- Foot of a small manual indexing head, bolted to a mill's table.
- Datum: its top face, under the spindle axis, level with the rear upright's back. x runs to the nose, y left, z up.
- Two uprights, 18 mm (x) by 36 mm (y), centred at x = 9 and 51. Each foot has M6 threads at y = ±12.5 and a central 4 mm dowel hole, 6 mm deep.
- Index plate: 45 mm across, x = -11 to -4.5, turning about z = 18.
- Plunger bracket: flat on the rear end at x = -29. Its M6 screw, at y = 15.2, z = -6.75, reaches 10.4 mm in. The bracket ends 6.2 mm below the screw.
- Table: two M6 tapped holes, 54 mm apart across the head.
- Load: 150 N at x = 80, z = 18, sideways, vertical or end-on.
- Limits: 0.4 kg; y = -45 to 39.
- Chips and neat oil; 100 a year.

The 0.4 kg limit settles the material. About 98 cm³ weighs 0.26 kg in 6061-T6 and would weigh 0.77 kg in steel. It is milled from sawn bar.

- **Thickness, 13.5 mm:** M6 heads sink 6.5 mm and keep 7 mm under them. The bracket stays 0.5 mm off the table.
- **Pocket:** the plate dips 4.5 mm below the top face, so 5.5 mm of depth leaves 1 mm. At the surface the plate is 27 mm wide. The pocket is 34 mm, so its 3.5 mm corner radii start where the plate ends.
- **Uprights:** their screws come from below, with sunk heads so the base lies flat. A dowel pressed into a 3.98 mm hole places each one.
- **Table screws:** they sit midway between the uprights. The 78 mm width leaves 6.5 mm outside their counterbores.
- **Length, 100 mm:** 150 N up at the nose pulls on the table screws with 150 x 109 / 59 = 277 N, little for two M6.

The model, in OpenSCAD:

```openscad
// Base. Here z = 0 is the underside; the brief's datum, the top face, is at z = 13.5.

$fn = 96;

EDGE = 0.3; // edge break
M6_CLEAR = 6.6;
M6_CBORE = 11;
M6_SINK = 6.5;
M6_PITCH = 1;
BRACKET_TAP = [6, 12.5, 16]; // thread, its depth, drilled depth
BASE_L = 100;
BASE_W = 78;
BASE_T = 13.5;
BASE_X = -29;
UPRIGHT_T = 18;
TOP_L = 60;
SPAN = TOP_L - UPRIGHT_T;
UPRIGHT_XS = [UPRIGHT_T / 2, UPRIGHT_T / 2 + SPAN];
SCREW_Y = 12.5;
MOUNT_Y = 27;
DOWEL_D = 4;
DOWEL_PRESS = 0.02;
FRAME_SCREWS = [for (x = UPRIGHT_XS, y = [-SCREW_Y, SCREW_Y]) [x, y]];
MOUNT_HOLES = [[TOP_L / 2, -MOUNT_Y], [TOP_L / 2, MOUNT_Y]];
RELIEF_X = -7.2;
RELIEF_L = 9;
RELIEF_W = 34;
RELIEF_R = 3.5;
RELIEF_DEPTH = 5.5;
HOLE_CIRCLE = 35;
PIN_ANGLE = -30;
PIN_Y = HOLE_CIRCLE / 2 * cos(PIN_ANGLE);
eps = 0.01;

// A blind thread and its tap drill, down from z = 0.
module tapped(d, depth, drilled, pitch) {
    translate([0, 0, -depth])
        cylinder(d = d, h = depth + eps);
    translate([0, 0, -drilled])
        cylinder(d = d - pitch, h = drilled);
}

// An M6 clearance hole through the base, its head sunk down from z = 0.
module counterbore() {
    translate([0, 0, -M6_SINK])
        cylinder(d = M6_CBORE, h = M6_SINK + eps);
    translate([0, 0, -BASE_T - eps])
        cylinder(d = M6_CLEAR, h = BASE_T);
}

// The block, with its top and bottom edges broken.
module block() {
    translate([BASE_X + BASE_L / 2, 0, BASE_T / 2])
        hull() {
            cube([BASE_L, BASE_W, BASE_T - 2 * EDGE], center = true);
            cube([BASE_L - 2 * EDGE, BASE_W - 2 * EDGE, BASE_T], center = true);
        }
}

module relief() {
    translate([RELIEF_X, 0, BASE_T - RELIEF_DEPTH])
        linear_extrude(RELIEF_DEPTH + eps)
            offset(r = RELIEF_R)
                square([RELIEF_L - 2 * RELIEF_R, RELIEF_W - 2 * RELIEF_R], center = true);
}

module base() {
    difference() {
        block();
        relief();
        for (p = MOUNT_HOLES)
            translate([p[0], p[1], BASE_T])
                counterbore();
        for (p = FRAME_SCREWS)
            translate(p)
                rotate([180, 0, 0])
                    counterbore();
        for (x = UPRIGHT_XS)
            translate([x, 0, -eps])
                cylinder(d = DOWEL_D - DOWEL_PRESS, h = BASE_T + 2 * eps);
        translate([BASE_X, PIN_Y, BASE_T / 2])
            rotate([0, -90, 0])
                tapped(BRACKET_TAP[0], BRACKET_TAP[1], BRACKET_TAP[2], M6_PITCH);
    }
}

base();
```
